A car radio slides into a sheet-metal collar in the dashboard and must lock there by itself, once on each side. Design the catch, one part for both sides: 400,000 a year.

Positions are for the right side, with x from the case's middle, y rearward from its front, and heights from the catch's own middle.

- The case's side reaches to x = 89. The catch must stand 2 mm beyond it, with its holding end at y = 11.5, and pass a window in the wall from y 10 to 18, 5.6 high.
- It is fixed at one point, y = 35, by a 3 mm fastener against a seat at x = 86.4, and lies on the seat's inner side.
- To free it, a flat key 1.2 to 1.5 thick is pushed in from the front through a slot 1.6 wide and 6.4 high, centred at x = 83.9. This must draw the catch in flush with the case.
- Free room inward: to x = 77.
- Fingers can touch it while the radio is being fitted.

One piece has to be spring, barb and key ramp, so I press it from 0.4 mm stainless spring strip, type 301, 12 mm wide. It is tumbled afterwards because fingers meet it.

The barb is a 5 mm tongue cut from the strip's middle and bent out from y 19.5 to x = 91 at y 11.5. That is a 30 degree ramp, so the collar presses it in as the radio slides home, and its end then catches squarely.

The front end leans inward by 3.6 mm. Its tip lies at x = 82.8, just inside the key slot, so the key always enters on the outer side and pushes the strip in by up to 3.3 mm. Over the 25 mm from the fixing, the stress is 3 x 193,000 x 0.4 x 3.3 / (2 x 25²) = 610 MPa, and about a quarter more beside the tongue, where only 5 mm of the width is left. Hard strip stands about 1,000. The barb comes in by an estimated 2 mm, barely flush, so the thinnest key must be tried on samples. Bends have an inside radius of 1.6 mm, against cracking.

CAD program (FreeCAD, mm):

```python
"""Lock lever."""

from math import atan2, cos, sin
import FreeCAD as App
import Part
from FreeCAD import Vector

WIDTH = 178
T = 0.8
COVER_T = 0.6
RIGHT = WIDTH / 2 - COVER_T
LOCK, LOCK_SEAT, LOCK_W, LOCK_T, LOCK_TAIL = (35, 3), 1.2, 12, 0.4, (3.6, 2.4, 7.5)
LOCK_X = RIGHT - T - LOCK_SEAT
BARB_X = 91
BARB_Y = (11.5, 19.5)
BARB_W = 5


def bearing_to(a, b):
    return atan2(b[1] - a[1], b[0] - a[0])


def leaf(points, t, r, width):
    """A spring strip that is bent with inside radius r; it lies to the left of the points."""
    a, b, c = points
    start, end = bearing_to(a, b), bearing_to(b, c)
    middle = (start + end) / 2

    def left(p, bearing, distance):
        return p[0] - distance * sin(bearing), p[1] + distance * cos(bearing)

    corner = left(b, middle, t / cos(end - middle))
    outline = [a, b, c, left(c, end, t), corner, left(a, start, t)]
    b_radius, corner_radius = (r + t, r) if end > start else (r, r + t)
    wire = Part.makePolygon([Vector(x, y, -width / 2) for x, y in outline + [a]])
    solid = Part.Face(wire).extrude(Vector(0, 0, width))
    for (x, y), radius in ((b, b_radius), (corner, corner_radius)):
        point = Vector(x, y, 0)
        edge = min(solid.Edges, key=lambda e: e.CenterOfMass.distanceToPoint(point))
        solid = solid.makeFillet(radius, [edge])
    return solid


(lean, tip, knee), (catch, root), bend = LOCK_TAIL, BARB_Y, 4 * LOCK_T

strip = leaf([(LOCK_X - lean, tip), (LOCK_X, knee), (LOCK_X, LOCK[0] + 5)], LOCK_T, bend, LOCK_W)
window = Part.makeBox(
    LOCK_X, root + 1 - (catch - 1.9), BARB_W + 2, Vector(0, catch - 1.9, -(BARB_W + 2) / 2)
)
barb = leaf([(BARB_X, catch), (LOCK_X, root), (LOCK_X, root + 2)], LOCK_T, bend, BARB_W)
hole = Part.makeCylinder(3.1 / 2, LOCK_T, Vector(LOCK_X - LOCK_T, LOCK[0], 0), Vector(1, 0, 0))

result = strip.cut(window).fuse(barb).cut(hole).removeSplitter()
Part.show(result)
```
